The backrest of an exercise bench lifts off without tools. This part joins its plywood board to the rail.

Datum: the board's underside; x from its low edge.
- Rail: flat top, 101.6 mm wide, 31.5 mm below the board at x = 0 and falling away at 2°.
- A rubber stop, 50 mm wide and 16 mm high, stands on the rail's midline from x = 464 to 490.
- Handlebar: 31.75 mm tube across the bench, axis at x = 540 and 17.4 mm below the board, on a central post 50.8 mm wide. A plastic cover lies 27 mm below its axis.
- A steel plate, 50.8 × 95 × 6.35 mm, carries a locating peg at x = 120. Two M6 screws, 33.9 mm either side of the midline, hold it to the board.
- The user tips up the low edge about the handlebar, then draws the backrest forward.
- Load: up to 1110 N on the pad. The high end must not lift.
- 20,000 a year.

The gap to the rail grows from 32 to 47 mm, and the high end needs hooks. One moulding gives wedge and hooks together, where a welded frame would need several pieces. Glass-filled polypropylene (PP-GF30) is stiff enough.

The body is a 3.5 mm deck under the board with ribs down to the rail, in a grid of 7 × 3 cells. The ribs grow from about 2 mm at the rail to 2.8 mm at the deck, for draft. In the second row the cells are merged into one pocket for the peg's plate. Skirts reach 12 mm down the rail's sides with 0.6 mm of play and keep the backrest straight.

Two hollow hooks with 3 mm walls reach under the handlebar. They start 27 mm from the midline, so they pass the rubber stop and the post, and end 26 mm below the bar's axis, just above the cover. Their lips go only 7 mm past that axis, so the frame can turn about the bar and be drawn off.

Four 6.6 mm holes take the screws to the board.

The part in FreeCAD (millimetres):

```python
"""Back frame. A ribbed saddle under the backrest. It is hooked under the handlebar and lowered until its peg is in the rail"""

import math

import FreeCAD as App
import Part
from FreeCAD import Vector

INCH = 25.4
HEAVY = 6.35
SIDES = (-1, 1)  # left (near), right
RAIL_TUBE = (2 * INCH, 2 * INCH, 3, 4)
SIDE_TUBE = (INCH, 0.75 * INCH, 1.6, 2.5)
STUB_TUBE = (2 * INCH, INCH, 1.9, 3)
RAIL_TOP = 115
RAIL_W = RAIL_TUBE[0] + 2 * SIDE_TUBE[0]
RAIL_REAR = 1226.5
BAR_D = 1.25 * INCH
BAR_V = 148
BAR_U = RAIL_REAR + HEAVY + STUB_TUBE[1] / 2
BACK_U = 705
BACK_V = 146.5
BACK_TILT = 2
BACK_L = 560
FRAME_X, FRAME_W, FRAME_DECK, FRAME_SKIRT, FRAME_CELLS = (28, 458), 108, 3.5, 12, (7, 3)
FRAME_HOOK_Y, FRAME_HOOK_LOW, FRAME_HOOK_LIP, FRAME_HOOK_WALL = (27, FRAME_W / 2), 122, 7, 3
BACK = App.Placement(Vector(BACK_U, 0, BACK_V), App.Rotation(Vector(0, 1, 0), -BACK_TILT))
FRAME_SEAT = BACK.inverse() * App.Placement(Vector(BACK_U, 0, RAIL_TOP), App.Rotation())
FRAME_BAR = BACK.inverse().multVec(Vector(BAR_U, 0, BAR_V))
FRAME_CELL = ((FRAME_X[1] - FRAME_X[0] - 1) / FRAME_CELLS[0], RAIL_W / FRAME_CELLS[1])
CELL_XS = [sum(FRAME_X) / 2 + (k - (FRAME_CELLS[0] - 1) / 2) * FRAME_CELL[0] for k in range(FRAME_CELLS[0])]
PEG_X, REAR_CELL_X = CELL_XS[1], CELL_XS[-1]
BACK_SCREWS = [(x, s * FRAME_CELL[1]) for x in (PEG_X, REAR_CELL_X) for s in SIDES]


def block(origin, length, width, radius, height):
    """A rounded rectangle extruded up from its centre, with draft."""
    x, y, z = origin
    dx, dy = length / 2 - radius, width / 2 - radius
    top_radius = radius - height * math.tan(math.radians(0.6))
    wires = []
    for r, level in ((radius, z), (top_radius, z + height)):
        arcs = [
            Part.makeCircle(r, Vector(x + i * dx, y + j * dy, level), Vector(0, 0, 1), angle, angle + 90)
            for i, j, angle in ((1, 1, 0), (-1, 1, 90), (-1, -1, 180), (1, -1, 270))
        ]
        edges = []
        for arc, following in zip(arcs, arcs[1:] + arcs[:1]):
            edges += [arc, Part.makeLine(arc.Vertexes[-1].Point, following.Vertexes[0].Point)]
        wires.append(Part.Wire(edges))
    return Part.makeLoft(wires, True, True)


def below(height):
    """Everything under a plane parallel to the seat."""
    box = Part.makeBox(4 * BACK_L, 2 * FRAME_W, 100, Vector(-2 * BACK_L, -FRAME_W, height - 100))
    box.Placement = FRAME_SEAT
    return box


def frame_body():
    return block((sum(FRAME_X) / 2, 0, -80), FRAME_X[1] - FRAME_X[0] + 4, FRAME_W, 6, 80)


def frame_arch():
    """The room that the rail takes."""
    half = RAIL_W / 2 + 0.6
    points = [(-half, 0), (-half - 0.6, -20), (half + 0.6, -20), (half, 0), (-half, 0)]
    profile = Part.makePolygon([Vector(-BACK_L, y, z) for y, z in points])
    arch = Part.Face(profile).extrude(Vector(2 * BACK_L, 0, 0))
    arch.Placement = FRAME_SEAT
    return arch


def frame_hooks(inset=0):
    """Two lips that reach under the handlebar, beside its stub."""
    (inner, outer), (x, _, z), r = FRAME_HOOK_Y, FRAME_BAR, BAR_D / 2 + 0.4 + inset
    front, rear = FRAME_X[1] - 2 + inset * 1.25, x + FRAME_HOOK_LIP - inset
    left, right = (
        block(
            ((front + rear) / 2, s * (inner + outer) / 2, -80),
            rear - front,
            outer - inner - 2 * inset,
            4 - inset,
            80 - inset,
        )
        for s in SIDES
    )
    points = [(x - r - 0.6, 10), (x - r, z - r), (x + r, z - r), (x + r, 10), (x - r - 0.6, 10)]
    profile = Part.makePolygon([Vector(u, -FRAME_W, v) for u, v in points])
    bar_room = Part.Face(profile).extrude(Vector(0, 2 * FRAME_W, 0))
    corner = Vector(x - r, 0, z - r)
    edge = min(bar_room.Edges, key=lambda e: e.CenterOfMass.distanceToPoint(corner))
    bar_room = bar_room.makeFillet(r, [edge])
    return left.fuse(right).cut(bar_room)


deep, (length, width) = 70, FRAME_CELL
hooks = frame_hooks().cut(frame_hooks(FRAME_HOOK_WALL)).cut(below(FRAME_HOOK_LOW - RAIL_TOP))

part = frame_body().fuse(hooks).removeSplitter()
for x in CELL_XS:
    if x == PEG_X:
        # for the peg plate
        part = part.cut(block((x, 0, -deep), length - 1.4, RAIL_W - 1.4, 2.5, deep - FRAME_DECK))
        continue
    for row in range(FRAME_CELLS[1]):
        y = (row - (FRAME_CELLS[1] - 1) / 2) * width
        part = part.cut(block((x, y, -deep), length - 1.4, width - 1.4, 2.5, deep - FRAME_DECK))

part = part.cut(below(-FRAME_SKIRT)).cut(frame_arch())
for x, y in BACK_SCREWS:
    part = part.cut(Part.makeCylinder(6.6 / 2, FRAME_DECK, Vector(x, y, -FRAME_DECK)))

result = part.removeSplitter()
Part.show(result)
```
